- Job: lets the operator of a circuit breaker read a moving flag behind the front cover, and closes the opening against fingers and dust.
- Opening: 30 x 17 mm, sharp-cornered, in a plastic wall 2.5 mm thick.
- Behind the wall, flags pass as close as 2.5 mm to its inner face. Nothing may reach them.
- In front, 2.4 mm round the opening is free.
- It is fitted from the front and must not fall inward when pressed with a thumb.
- Indoor use, wiped clean now and then.
- 16,000 a year.

The part must be clear, tough and cheap at 16,000 a year, so I mould it in polycarbonate.

A flange of 34 x 21 mm, 1.2 mm thick, lies on the outside of the wall. It overlaps the opening by 2 mm all round, so a thumb can't push the window through, and it stays inside the 2.4 mm that is free. It also gives the adhesive a flat seat.

A plug of 29.8 x 16.8 mm centres it with 0.1 mm a side. The plug ends level with the wall's inner face, which leaves the flags their 2.5 mm. Its end has a 0.3 mm chamfer to find the opening.

A solid plug would make a block 3.7 mm thick that sinks and distorts the view. I hollow it from behind, which leaves a pane of 1.5 mm and a rim of about 0.9 mm. The sides have draft of 1 to 2° for the mould.

The part in OpenSCAD (millimetres):

```openscad
/* Window. */

$fn = 96;

PLAY = 0.1;  // gap between plug and opening, each side
WALL = 2.5;
WINDOW = [30, 17];

flange = 1.2;
floor_x = 0.3;
bevel = 0.3;
fillet_r = 0.3;
pocket_r = 0.6;
draft = 1;
eps = 0.01;

// Hull of a child set at the four corners of a rectangle, r in from its sides.
module corners(size, r) {
    hull()
        for (x = [-1, 1], y = [-1, 1])
            translate([x * (size[0] / 2 - r), y * (size[1] / 2 - r), 0])
                children();
}

// A thin rectangular layer with its top at height h.
module layer(size, inset, h) {
    translate([0, 0, h - eps])
        linear_extrude(eps)
            square([size[0] - 2 * inset, size[1] - 2 * inset], center = true);
}

module plate() {
    r = 1;
    translate([0, 0, -flange])
        corners([WINDOW[0] + 4, WINDOW[1] + 4], r)
            cylinder(h = flange, r1 = r - flange * tan(2), r2 = r);
}

// The drafted plug that fills the opening, chamfered at its end.
module plug() {
    size = [WINDOW[0] - 2 * PLAY, WINDOW[1] - 2 * PLAY];
    hull() {
        layer(size, 0, 0);
        layer(size, (WALL - bevel) * tan(draft), WALL - bevel);
        layer(size, WALL * tan(draft) + bevel, WALL);
    }
}

// The drafted pocket, with a fillet around its floor.
module pocket() {
    steps = 24;
    middle = pocket_r - (WALL - floor_x - fillet_r) * tan(draft) - fillet_r / cos(draft);
    corners([WINDOW[0] - 2.1, WINDOW[1] - 2.1], pocket_r)
        rotate_extrude()
            polygon(concat(
                [[0, floor_x]],
                [for (i = [0:steps])
                    let (a = i * (90 - draft) / steps)
                    [middle + fillet_r * sin(a), floor_x + fillet_r * (1 - cos(a))]],
                [[pocket_r + eps * tan(draft), WALL + eps], [0, WALL + eps]]
            ));
}

module window() {
    rotate([90, 0, 90])
        difference() {
            union() {
                plate();
                plug();
            }
            pocket();
        }
}

window();
```
